- Closes the lamp in a toy robot's hand and throws a small picture on the floor, at least 30 mm across.
- Datum: the lamp cover's rim plane, on the lamp's axis; plus is into the cover.
- The cover has a bore of 31.2, 1.6 deep, with a step behind it.
- A film 6.4 across and 0.2 thick belongs with its near face at +5.1, against a seat in the cover. The pocket round it is 6.5 across. This piece must keep it there.
- An LED behind the film lights a spot about 3 across.
- The floor is 92 mm away along the axis.
- The hand knocks against floors and furniture; 5 mm in front of the rim are free.
- 400,000 a year.

A 3 mm spot must become at least 30, and the floor is 92 mm away. With an enlargement of 13 the picture is 39 mm, and the focal length follows: about 90 / (13 + 1) = 6.4 mm. In polycarbonate that takes two faces of 7 mm radius, 2.7 mm apart.

I mould lens, window and film holder as one piece, so focus depends on one mould and not on assembly. A barrel rises from the lens to +5.1 and presses the film on its seat, about 6.9 mm from the lens's nearer principal plane. The barrel is 6.2 to 6.4 mm outside, to enter the film's pocket.

The rim is 31.1 mm across and 1.6 high, which fills the cover's bore with 0.05 clearance for glue. Between rim and lens lies a shallow dish. A collar round the lens stands 0.4 mm further out than its crown, so the collar touches the floor first and the lens stays unscratched.

CAD program (build123d, mm):

```python
"""Hand lens. A shallow dish with the projector's objective in its middle. The barrel behind that holds the film in its gate, in focus."""

import math
from build123d import *

LAMP_RIM_Z = 10.6
LAMP_BORE = 15.6
FILM_D = 6.4
FILM_Z = 15.7
LENS_R, LENS_Z = 7, (-3.6, -0.9)  # both faces' radius, and their crowns under the rim: a focal length of 6.4 throws the film 13 times as large on the floor


def tan(degrees):
    return math.tan(math.radians(degrees))


r, barrel, top = LAMP_BORE - 0.05, FILM_D / 2, FILM_Z - LAMP_RIM_Z
outer, inner = ((x, z + s * (LENS_R - math.sqrt(LENS_R ** 2 - x ** 2))) for x, z, s in zip((barrel, barrel - 1.25), LENS_Z, (1, -1)))
with BuildPart() as lens:
    with BuildSketch(Plane.XZ):
        with BuildLine():
            Polyline((r - 1.4, 1.1), (r - 1.3, 1.6), (r - 0.3, 1.6), (r, 1.3), (r, 0))
            Polyline((r, 0), (9.6, -1.2), (9.2, -1.8), (8.2, -1.9), (7.8, -1.5), (4.6, -1.8), (4.4, -4), (3.4, -4), outer)
            TangentArc((0, LENS_Z[0]), outer, tangent=(1, 0))
            Line((0, LENS_Z[0]), (0, LENS_Z[1]))
            TangentArc((0, LENS_Z[1]), inner, tangent=(1, 0))
            Polyline(inner, (barrel - 1.15, top), (barrel - 0.1, top), (barrel, -0.7))
            TangentArc((barrel, -0.7), (r - 1.4, 1.1), tangent=(1, tan(3)))
        make_face()
    revolve(axis=Axis.Z)

result = lens.part
```
